We need the tray of a plug-in server power supply, 100,000 a year. Millimetres: x from the front, y from the near side, z from the underside. Case: 265 x 73.5 x 40.

- Cover, 0.76 thick: screwed from above at x 117.7 and 254.4, y 4.7; into the far wall at x 68, 178, 255, z 34.5. Its skirt ends at z 30.5. Its near edge, sunk 1 at x 187, must be held down there. Its rear grille, y 1 to 69, stands behind the walls at x 264.2 to 265; the grille's foot, 4 deep, comes down from above with the cover, which is lowered 1.9 off toward the far side with its far edge tipped up 2 degrees, then slid home and laid flat.
- A separate plate is the near wall up to x 98 and laps inside; screw at x 102.4, z 17.
- Front panel screws: floor (9, 20.5); far wall x 16.5, z 5.8 and 34.2. They share a 100 N pull.
- Fan 40 square, x 2.3 to 58.3, centre y 51.1.
- Clinched posts, barrel 5.4: (29, 10), (37.5, 7.7), (69, 65), (105, 11.8), (173, 65), (177, 11.8), (231, 11.8), (257.5, 65).
- Main board: underside at z 8; its card edge runs out over the floor's rear edge at y 3.2 to 68.6.
- Bay key: 10 x 10 slot, rear end, y 13 to 23.

The tray is one stamping in 0.76 mm galvanised steel from a progressive die, with 0.8 mm inside radii and reliefs beside the bends.

The far wall steps inward by one thickness above z 28.6, so the cover's skirt lies flush at 73.5 mm. The near wall ends in an 8.6 mm ledge under the cover, which takes the screws from above. Sheet of 0.76 mm holds barely one and a half turns of M3, so the five cover screws get extruded collars with 1.66 mm of thread. At x 187 a hook 4 mm wide reaches over the cover's sunk edge and stays level with its top.

The fan is as high as the case, so the floor has a window 40.8 mm wide for it. The screws of panel and side plate enter from outside: three holes are countersunk, and the upper far one is plain, since the cover lies over it. Two lips 6 mm high stiffen the floor's rear edge on both sides of the key slot.

The part in FreeCAD (millimetres):

```python
"""Base."""

import FreeCAD as App
import Part
from FreeCAD import Vector
from math import cos, radians, tan

LENGTH, WIDTH, HEIGHT = 265, 73.5, 40  # mates with a CRPS bay
MID = HEIGHT / 2
T, R = 0.76, 0.8  # sheet and inside bend radius
RELIEF = 1.6  # beside a bend
FRONT, REAR = 1.6, LENGTH - T  # front edge of base, side plate and cover; rear edge of the walls
UNDER = HEIGHT - T  # underside of the cover
COVER_EDGE = 1
LEDGE = 8.6
JOG = T / tan(radians(30))  # run of a joggle of one thickness
SEAM_X = 98
HOOK_X, HOOK_W, HOOK_REACH = 187, 4, 3.2
SEAT_L = 10
FAR_JOG_Z = 28.6
FAR_TOP = 38.3
GRILLE_FOOT = 4
LIPS, LIP_H = ((3, 12), (24, 70.5)), 6  # under the card edge
KEY_SLOT = 10  # between the lips; a tab of the CRPS bay enters it, and stops a unit that is upside down
M3 = 3
M3_HOLE = 3.4
COLLAR_H = 0.9  # as high as the sheet gives; 1.7 of thread
SCREW_SINK = (4.4, 5.5)
TOP_SEATS = [(x, 4.7) for x in (117.7, 254.4)]
SEAM_SEAT = (102.4, 17)
SKIRT_SEATS = [(34.5, x) for x in (68, 178, 255)]  # z, x
FOOT_SEAT = (20.5, 9)  # y, x
TAB_X, TAB_Z = 16.5, 14.2
LOW_TAB_SEAT, HIGH_TAB_SEAT = ((MID + dz, TAB_X) for dz in (-TAB_Z, TAB_Z))  # z, x; the upper screw takes skirt, wall and tab
FAN_Y = 51.1
WINDOW_W, WINDOW_END, WINDOW_WAIST, WINDOW_R = 40.8, 59, 23.6, 1.5
TONGUES = ((7.4, 20), (33, 53))
FAR_TAB_JOG = (9.3, 11.7)
BOARD_SCREWS = [(37.5, 7.7), (69, 65), (105, 11.8), (173, 65), (177, 11.8), (231, 11.8), (257.5, 65)]
EARTH_POST, STANDOFF_D = (29, 10), 5.4

X, Y, Z = Vector(1, 0, 0), Vector(0, 1, 0), Vector(0, 0, 1)


def section(normal, points):
    """Section of a bent strip, from its centre line."""
    outline = []
    # up one side of the strip and back down the other
    for path in (points, points[::-1]):
        ways = [(b - a).normalize() for a, b in zip(path, path[1:])]
        sides = [normal.cross(way) * (T / 2) for way in ways]
        start = path[0] + sides[0]
        for n, corner in enumerate(path[1:-1]):
            half_turn = ways[n].getAngle(ways[n + 1]) / 2
            setback = (R + T / 2) * tan(half_turn)
            a = corner - ways[n] * setback + sides[n]
            b = corner + ways[n + 1] * setback + sides[n + 1]
            inward = (ways[n + 1] - ways[n]).normalize()
            centre = corner + inward * ((R + T / 2) / cos(half_turn))
            middle = centre - inward * (a - centre).Length
            outline += [Part.LineSegment(start, a), Part.Arc(a, middle, b)]
            start = b
        end = path[-1] + sides[-1]
        outline += [Part.LineSegment(start, end), Part.LineSegment(end, path[-1] - sides[-1])]
    return Part.Face(Part.Wire([curve.toShape() for curve in outline]))


def block(x0, x1, y0, y1, z0, z1):
    return Part.makeBox(x1 - x0, y1 - y0, z1 - z0, Vector(x0, y0, z0))


def round_corners(plate, radius):
    """Fillet the upright edges."""
    return plate.makeFillet(radius, [edge for edge in plate.Edges if edge.BoundBox.ZLength > T / 2])


def collars(body, seats, inward):
    """Extruded M3 collars in the sheet that lies behind the seats."""
    depth = T + COLLAR_H
    body = body.fuse([Part.makeCylinder((M3 + T) / 2, depth, seat, inward) for seat in seats])
    return body.cut([Part.makeCylinder(M3 / 2, depth, seat, inward) for seat in seats])


def fan_window():
    """The fan's flanges and flat stand in it, flush with the case."""
    window = round_corners(block(0, WINDOW_END, FAN_Y - WINDOW_W / 2, FAN_Y + WINDOW_W / 2, 0, T), WINDOW_R)
    for x0, x1 in TONGUES:
        window = window.cut(block(x0, x1, 0, FAN_Y - WINDOW_WAIST / 2, 0, T))
        window = window.cut(block(x0, x1, FAN_Y + WINDOW_WAIST / 2, WIDTH, 0, T))
    return window


h = T / 2
profile = [
    (LEDGE, UNDER - h), (h, UNDER - h), (h, h), (WIDTH - h, h), (WIDTH - h, FAR_JOG_Z),
    (WIDTH - T - h, FAR_JOG_Z + JOG), (WIDTH - T - h, FAR_TOP),
]
base = section(X, [Vector(FRONT, y, z) for y, z in profile]).extrude(X * (REAR - FRONT))

# the side plate takes the place of the near wall's front part
base = (
    base.cut(block(0, SEAM_X, 0, LEDGE, 0, HEIGHT))
    .fuse(block(FRONT, SEAM_X, COVER_EDGE, LEDGE, 0, T))
    .cut(block(SEAM_X - RELIEF, SEAM_X, 0, T + R + 0.5, 0, T))
)

# the ledge gives way to the hook and the rear grille
base = (
    base.cut(block(HOOK_X - SEAT_L / 2, HOOK_X + SEAT_L / 2, 0, LEDGE, UNDER - T - R - 0.4, HEIGHT))
    .cut(block(REAR - R - 0.3, LENGTH, 0, LEDGE, UNDER - T - R, HEIGHT))
    .cut(block(LENGTH - GRILLE_FOOT - 0.5, LENGTH, T + R + 0.8, LEDGE, UNDER - T, HEIGHT))
)
profile = [(h, MID), (h, HEIGHT - h), (HOOK_REACH, HEIGHT - h)]
hook = section(X, [Vector(HOOK_X - HOOK_W / 2, y, z) for y, z in profile]).extrude(X * HOOK_W)
base = base.fuse(hook)

# room for the panel's upper tab, fan window, key slot and rear lips
key_slot = round_corners(block(REAR - KEY_SLOT, LENGTH + 1, LIPS[0][1] + 1, LIPS[1][0] - 1, 0, T), 1)
base = (
    base.cut(block(0, FAR_TAB_JOG[1] + 0.7, FAN_Y, WIDTH, FAR_JOG_Z - 0.8, HEIGHT))
    .cut(fan_window())
    .cut(key_slot)
)
profile = [(LENGTH - 5, h), (LENGTH - h, h), (LENGTH - h, LIP_H)]
for y0, y1 in LIPS:
    lip = section(Y, [Vector(x, y0, z) for x, z in profile]).extrude(Y * (y1 - y0))
    base = base.cut(block(LENGTH - T - R - 0.5, LENGTH, y0 - 1, y1 + 1, 0, T)).fuse(lip)

# countersinks in the near wall, the floor and the far wall
hole_d, sink_d = SCREW_SINK
for seat, inward in (
    (Vector(SEAM_SEAT[0], 0, SEAM_SEAT[1]), Y),
    (Vector(FOOT_SEAT[1], FOOT_SEAT[0], 0), Z),
    (Vector(LOW_TAB_SEAT[1], WIDTH, LOW_TAB_SEAT[0]), -Y),
):
    base = base.cut(Part.makeCylinder(hole_d / 2, T, seat, inward))
    base = base.cut(Part.makeCone(sink_d / 2, 0, sink_d / 2, seat, inward))

skirt = WIDTH - T
z, x = HIGH_TAB_SEAT
base = base.cut(Part.makeCylinder(M3_HOLE / 2, T, Vector(x, skirt, z), -Y))
base = collars(base, [Vector(x, y, UNDER) for x, y in TOP_SEATS], -Z)
base = collars(base, [Vector(x, skirt, z) for z, x in SKIRT_SEATS], -Y)

for x, y in [*BOARD_SCREWS, EARTH_POST]:
    base = base.cut(Part.makeCylinder(STANDOFF_D / 2, T, Vector(x, y, 0)))

result = base.removeSplitter()
Part.show(result)
```
